Drawers of filled baths run above a watertight stainless spill tray whose brim is 19 mm above its floor. Design the support that carries one ball runner over that floor without making any hole in it. The runner is 27 mm wide and 250 mm long, its underside belongs 22 mm above the floor, and M4 screws hold it from above, 14 and 230 mm from its front end. It carries about 21 N; with the drawer fully out, that load hangs 91 mm in front of the runner's front end. Water and solvents may stand in the tray. At four a machine, 800 are made each year.

Screws must end above the floor, so the support is an upside-down channel welded to the tray by its two legs. It is 1.52 mm 304 stainless, laser cut and folded twice: 30 mm wide, 22 mm high and as long as the runner.

The top lies 3 mm above the brim, so a full tray does not flood the runner. Both ends are open, and spilt liquid drains out from underneath.

Two 5.4 mm holes take clinch nuts, pressed in from below before welding, because 1.5 mm of sheet is too thin for an M4 thread. With the drawer out, the runner tips about its front end and pulls on the rear screw with 21 x 91 / 230 = 8 N. The legs are close together, so the second fold needs a gooseneck punch.

The part in OpenSCAD (millimetres):

```openscad
// Runner bed.

$fn = 96;

T = 1.52;
RUNNER_L = 250;
BED = 22;
BED_W = 30;
CLINCH = 5.4;  // shank of an M4 clinch nut
SCREWS_Y = [14, RUNNER_L - 20];
eps = 0.01;

// Upright profile from low to high, with its top corners rounded
module arch(width, low, high, r) {
    hull() {
        translate([-width / 2, low]) square([width, high - r - low]);
        for (side = [-1, 1])
            translate([side * (width / 2 - r), high - r]) circle(r);
    }
}

// Folded sheet. Inside radii are one thickness.
module strip(length) {
    translate([0, length, 0])
        rotate([90, 0, 0])
            linear_extrude(length)
                difference() {
                    arch(BED_W, 0, BED, 2 * T);
                    arch(BED_W - 2 * T, -eps, BED - T, T);
                }
}

// Clinch holes of the screws that hold the runner
module screw_holes() {
    for (y = SCREWS_Y)
        translate([0, y, BED - T - 1]) cylinder(d = CLINCH, h = T + 2);
}

difference() {
    strip(RUNNER_L);
    screw_holes();
}
```
